- Closes a toy's gear case and carries the motor, the axle's far end and a small roller.
- Datum: axle centre; x forward, y up; z 0 on the motor's side, gears at positive z. All in mm.
- Case: meets the plate at z 1.5; screws at (0.7, 12.9) and (27.4, 16).
- Gear pins: 2 across, from z 1.5 at (10.8, 3.9) and (22.3, 3.9). Gears start at z 3 and 6.35.
- Motor: 20.1 high, 15.1 wide, 25 long, at (14.7, 14.7); its 7.3 pinion passes through. The chassis holds its rear end.
- Axle: 3 across, about 23 N on its far end when a child leans on the toy; a free wheel starts at z −31.2.
- Roller: 8 across, 3.8 wide, centred at (−8, −7.5), z −6. An edge of the chassis keeps it on its pin.
- Chassis screws (2.6) from above at x 28.5, z −4.5 and x −7, z −22.5; the bosses' tops are 0.9 below the axle.
- 100,000 yearly.

Everything here must line up with the gears, so one moulding carries it all: a 1.5 mm plate with a motor sleeve, an axle tube and a roller pin on one side, and gear bosses on the other.

The sleeve surrounds 13 mm of the motor with 0.1 mm of play all round at the plate, which the draft widens to 0.24 mm at the mouth. Its flats stop the motor from turning, so no motor screws are needed. A 7.8 mm hole lets the pinion through after the box is closed.

The tube runs 30.8 mm to the free wheel. Only its last 3 mm, bored 3.2, touches the axle; the rest is wider. That puts the bearing as far from the case as possible and keeps the axle straight under load.

Acetal serves as bearing for axle and roller. A low rim sets the plate in the case. The feet have slots open at their ends, which the mould can form in its straight pull.

The model, in FreeCAD:

```python
"""Gearbox plate."""

import math
import FreeCAD as App
import Part
from FreeCAD import Vector

DRAFT = 1
FINE_DRAFT = 0.5  # ribs, bosses and bores
CLEAR_D = 2.8
BOSS_D = 5.2
ROLLER_Y = 30
ROLLER_D = 8
ROLLER_W = 3.8
ROLLER_CLEAR = 1
ROLLER_PIN = 2.8
ROLLER_ROOT = 4.4
ROLLER_Z = ROLLER_CLEAR + ROLLER_D / 2
AXLE_Y = 22
WHEEL_D = 25
AXLE_D = 3
AXLE_PLAY = 0.2
AXLE_Z = WHEEL_D / 2
MODULE = 0.5
PINION_TEETH = 12
WHEEL_TEETH = 34
CENTRES = MODULE * (PINION_TEETH + WHEEL_TEETH) / 2
PIN_D = 2
PIN_L = 16
GEAR_L = 6.4
GEAR_PLAY = 0.3
GEAR_STEP = (GEAR_L + GEAR_PLAY) / 2
BOX_X, BOX_W, BOX_WALL, BOX_BAND, GEAR_START = -6, 19, 1.5, 1.3, 3
WHEEL_X = BOX_W - BOX_X + AXLE_PLAY
GEAR_ROOM, PINION_ROOM = 9.6, 4.1
PIN_RISE, MOTOR_RISE = 20, 70
PIN_1 = App.Rotation(Vector(0, 0, 1), PIN_RISE).multVec(Vector(CENTRES, 0, 0))
PIN_2 = PIN_1 + Vector(CENTRES, 0, 0)
MOTOR_AT = PIN_1 + App.Rotation(Vector(0, 0, 1), MOTOR_RISE).multVec(Vector(CENTRES, 0, 0))
BOX_SCREWS = (Vector(0.7, 12.9, 0), Vector(27.4, 16, 0))
BOX_FEET, FOOT_T, FOOT_W = ((28.5, -4.5), (-7, -22.5)), 1.8, 6.4  # (x, z) of their screws
TUBE_L, AXLE_TUBE_D = WHEEL_X - BOX_X - 2 * AXLE_PLAY, 6.4
MOTOR_D = 20.1
MOTOR_FLATS = 15.1
SLEEVE_L, SLEEVE_T, BOX_PLAY = 13, 1.4, 0.1


def tan(degrees):
    return math.tan(math.radians(degrees))


def block(w, h, z0, z1, at=(0, 0), draft=DRAFT):
    """A drafted pad, rib or pocket: w x h at z0, narrowing toward z1."""
    wires = []
    for z, inset in (z0, 0), (z1, abs(z1 - z0) * tan(draft)):
        x, y = w / 2 - inset, h / 2 - inset
        corners = [(-x, -y), (x, -y), (x, y), (-x, y), (-x, -y)]
        wires.append(Part.makePolygon([Vector(at[0] + cx, at[1] + cy, z) for cx, cy in corners]))
    return Part.makeLoft(wires, True, True)


def post(d, z0, z1, at=(0, 0), draft=FINE_DRAFT):
    """A drafted boss or well: d across at its tip z1, growing toward its root z0."""
    root, way, length = Vector(at[0], at[1], z0), Vector(0, 0, 1 if z1 > z0 else -1), abs(z1 - z0)
    if draft:
        return Part.makeCone(d / 2 + length * tan(draft), d / 2, length, root, way)
    return Part.makeCylinder(d / 2, length, root, way)


def belt_round(circles):
    """The outline of a belt round circles (centre, radius), given against the clock."""
    following = circles[1:] + circles[:1]
    ends = []
    for (a, ra), (b, rb) in zip(circles, following):
        way = b - a
        angle = math.atan2(way.y, way.x) - math.acos((ra - rb) / way.Length)
        out = Vector(math.cos(angle), math.sin(angle), 0)
        ends.append((a + out * ra, b + out * rb, out))
    edges = []
    for (p, q, out), (n, _, next_out), (b, rb) in zip(ends, ends[1:] + ends[:1], following):
        middle = b + (out + next_out).normalize() * rb
        edges.append(Part.LineSegment(p, q).toShape())
        edges.append(Part.Arc(q, middle, n).toShape())
    return Part.Face(Part.Wire(edges))


def box_outline(inset=0):
    r, ear = GEAR_ROOM + BOX_BAND - inset, BOSS_D / 2 + 0.2 - inset
    return belt_round([(Vector(0, 0, 0), r), (PIN_2, r), (BOX_SCREWS[1], ear), (BOX_SCREWS[0], ear)])


def motor_body(grow, z0, z1, draft=0):
    """The motor's round with its two flats, grown at z0 and drafted toward z1."""
    tip_d = MOTOR_D + 2 * grow - 2 * abs(z1 - z0) * tan(draft)
    flats = block(MOTOR_FLATS + 2 * grow, 30, z0, z1, MOTOR_AT, draft)  # it stands on edge
    return post(tip_d, z0, z1, MOTOR_AT, draft).common(flats)


def axle_tube_room():
    return post(AXLE_D + 0.8, BOX_WALL, 3 - TUBE_L)


roller, shoulder = (AXLE_Y - ROLLER_Y, ROLLER_Z - AXLE_Z), BOX_X + ROLLER_W / 2 + 0.2

sleeve = motor_body(SLEEVE_T + 0.1, 0, -SLEEVE_L, DRAFT)
sleeve = sleeve.cut(motor_body(BOX_PLAY, 0, -SLEEVE_L - 1, -0.6))

# sets the plate in the case
rim = box_outline(BOX_BAND + BOX_PLAY).extrude(Vector(0, 0, 1.2))
rim = rim.cut(box_outline(BOX_BAND + BOX_PLAY + 1).extrude(Vector(0, 0, 1.2)))
rim = rim.cut(Part.makeBox(60, 30, 4, Vector(12 - 30, 9, -1)))
rim.translate(Vector(0, 0, BOX_WALL))

plate = box_outline().extrude(Vector(0, 0, BOX_WALL))
plate = plate.multiFuse([
    motor_body(SLEEVE_T + 0.1, 0, BOX_WALL),
    post(ROLLER_ROOT + 1, 0, BOX_WALL, roller, 0),
]).removeSplitter()
adds = [post(ROLLER_ROOT, 0, shoulder, roller), post(ROLLER_PIN, shoulder, BOX_X - ROLLER_W / 2, roller, 0)]  # the heel roller's pin
adds += [rim, sleeve, post(AXLE_TUBE_D, 0, -TUBE_L)]
cuts = []
for a, u in BOX_FEET:  # slotted feet
    adds.append(block(FOOT_W + (2.4 if a < 0 else 0), FOOT_T - 2 * u * tan(FINE_DRAFT), 0, u - 3, (a + (1.2 if a < 0 else 0), 0), draft=FINE_DRAFT))
    slot = Part.makeCylinder(CLEAR_D / 2, 2 * FOOT_T, Vector(a, -FOOT_T, u), Vector(0, 1, 0))
    slot = slot.fuse(Part.makeBox(CLEAR_D, 2 * FOOT_T, 4, Vector(a - CLEAR_D / 2, -FOOT_T, u - 4)))
    cuts.append(slot.removeSplitter())
for at, top in (PIN_1, GEAR_START), (PIN_2, GEAR_START + GEAR_STEP):
    adds.append(post(4.3, BOX_WALL, top - GEAR_PLAY / 2, at))
    cuts.append(post(PIN_D + 0.04, top, (BOX_W - PIN_L) / 2 - 0.1, at, 0))
cuts += [axle_tube_room(), post(AXLE_D + AXLE_PLAY, 3 - TUBE_L, -TUBE_L, draft=0), post(2 * PINION_ROOM - 0.4, 0, BOX_WALL, MOTOR_AT, 0)]
cuts += [post(CLEAR_D, 0, BOX_WALL, at, 0) for at in BOX_SCREWS]

plate = plate.multiFuse(adds).removeSplitter()
for tool in cuts:
    plate = plate.cut(tool)

result = plate.removeSplitter()
Part.show(result)
```
